Second of three sections in a telescopic antenna rod, this piece conducts the signal and slides out through a 5.2 mm hole in the outer tube's collar. Measured from its foot, which is soldered into a cup of 5.1 mm bore and 20 mm depth, the closed outer tube ends at 355 mm, and a few millimetres must stand out there. Inside run a 4.3 mm slider and its spring leaves, which stand 4.7 mm across when free, want squeezing by 0.2 mm and enter from the foot; the slider's 2 mm rod leaves at the top, where the slider must stop against a pull of 48 N. Swinging the rod bends the section with up to 0.55 N m, and 60,000 are needed a year.

Drawn brass tube, 5 mm with a 0.25 mm wall, fits the collar and the cup. Its 4.5 mm bore gives the leaves their 0.2 mm squeeze. Brass solders well and is ductile enough to be rolled in at the mouth. The bending stress is 0.55 N m over 4.2 mm³, or 130 MPa, which drawn brass carries.

The length is 359 mm, so 4 mm shows when closed. At the top the mouth is rolled in to a collar 0.6 mm thick with a 2.2 mm hole. The slider lands on a ring of 10.7 mm², and 48 N is only 4.5 MPa there. The outside of the mouth is rounded by 0.8 mm.

At the foot a 0.15 mm countersink leads the leaves in and leaves 0.1 mm of the wall's edge. The tube is sawn, countersunk, rolled and chrome plated. Solder doesn't take on chrome, so the lowest 20 mm, which sit in the cup, are masked and stay bare brass.

The part in CadQuery (millimetres):

```python
"""Middle tube."""

import cadquery as cq

MIDDLE_D, MIDDLE_TOP = 5, 412
INNER_D = 2
COLLAR_R = 0.8
MIDDLE_WALL = 0.25
COLLAR_T = 0.6
LEAD_IN = 0.15
MIDDLE_BORE = MIDDLE_D - 2 * MIDDLE_WALL
SLIDE_PLAY = 0.2
SOCKET_FLOOR = 11
FOOT_PLUG_L = 21
SLIDER_BODY = 21
LARGE_FOOT = SOCKET_FLOOR + FOOT_PLUG_L
MIDDLE_FOOT = LARGE_FOOT + SLIDER_BODY
MIDDLE_L = MIDDLE_TOP - MIDDLE_FOOT
d = MIDDLE_D
bore = MIDDLE_BORE
length = MIDDLE_L
inner = INNER_D

tube = (
    cq.Workplane("XY")
    .circle(d / 2)
    .extrude(length)
    .faces(">Z")
    .edges()
    .fillet(COLLAR_R)
    .cut(cq.Workplane("XY").circle(bore / 2).extrude(length - COLLAR_T))
    .cut(cq.Workplane("XY").circle((inner + SLIDE_PLAY) / 2).extrude(length))
    .faces("<Z")
    .edges(cq.selectors.RadiusNthSelector(0))
    .chamfer(LEAD_IN)
)

result = tube
```
